A spray nozzle hangs below each rotor of a farm drone on this piece, which also hides the last stretch of its 6 mm hose. Measured down from the top end, a socket of 16.1 mm bore holds the first 22 mm and an M6 stud reaches 7 mm inside; the hose comes from the arm's side at 50° to the axis, passes the wall about 42 mm down and turns downward on a 20 mm radius; and the nozzle's seat lies at 166 mm, with a collar that grips the 12 mm above it on a 16 mm outside and an 11 mm stem that stands 18 mm up inside. The nozzle's tip, 68 mm lower, may take a 10 N knock from any side, in constant wet, and 2,000 are called for each year.

Both neighbours hold a 16 mm outside, and the nozzle's stem needs more than 11 mm within, so this wants to be a tube. I saw it from phenolic laminate tube with a 1.5 mm wall: light, slow to take up water, and cheaper than carbon. The 13 mm bore leaves 1 mm round the stem and plenty round the stud.

The only other feature is the hose's way in, a slot milled through the wall on the arm's side. It is 8 mm wide for the 6 mm hose and 30 mm long, centred 48 mm from the top, so the hose can be fed in at a slant and pushed down to the nozzle without a kink.

The slot is also the weak place. A 10 N knock acts 201 mm below its upper end, which makes 2 N m. With the slot's strip of wall gone the modulus is about 120 mm³, so the stress is some 17 MPa, low for this laminate.

The model, in OpenSCAD:

```openscad
// Stalk. Z points up from the arm's axis, so the top end lies at z = -48 and the nozzle's seat at z = -214; the arm's side is -x.

$fn = 96;

BASE_BOTTOM = -14;
COVER_PAD_T = 3;
COVER_Z = BASE_BOTTOM - COVER_PAD_T;
BUFFER_H = 20;
STALK_TOP = COVER_Z - BUFFER_H;
STALK_SOCKET_L = 33;
STALK_SEAT = 22;
STALK_D = 16;
STALK_WALL = 1.5;
STALK_END = -214;
STALK_SLOT_Z = -96;
STALK_SLOT_L = 30;
STALK_SLOT_W = 8;
STALK_START = STALK_TOP - STALK_SOCKET_L + STALK_SEAT;

eps = 0.01;

module slot(length, width) {
    hull()
        for (side = [-1, 1])
            translate([0, side * (length - width) / 2])
                circle(d = width);
}

module stalk() {
    difference() {
        translate([0, 0, STALK_END])
            cylinder(d = STALK_D, h = STALK_START - STALK_END);
        translate([0, 0, STALK_END - eps])
            cylinder(r = STALK_D / 2 - STALK_WALL, h = STALK_START - STALK_END + 2 * eps);
        // the hose goes in here
        translate([0, 0, STALK_SLOT_Z])
            rotate([90, 0, -90])
                linear_extrude(STALK_D)
                    slot(STALK_SLOT_L, STALK_SLOT_W);
    }
}

stalk();
```
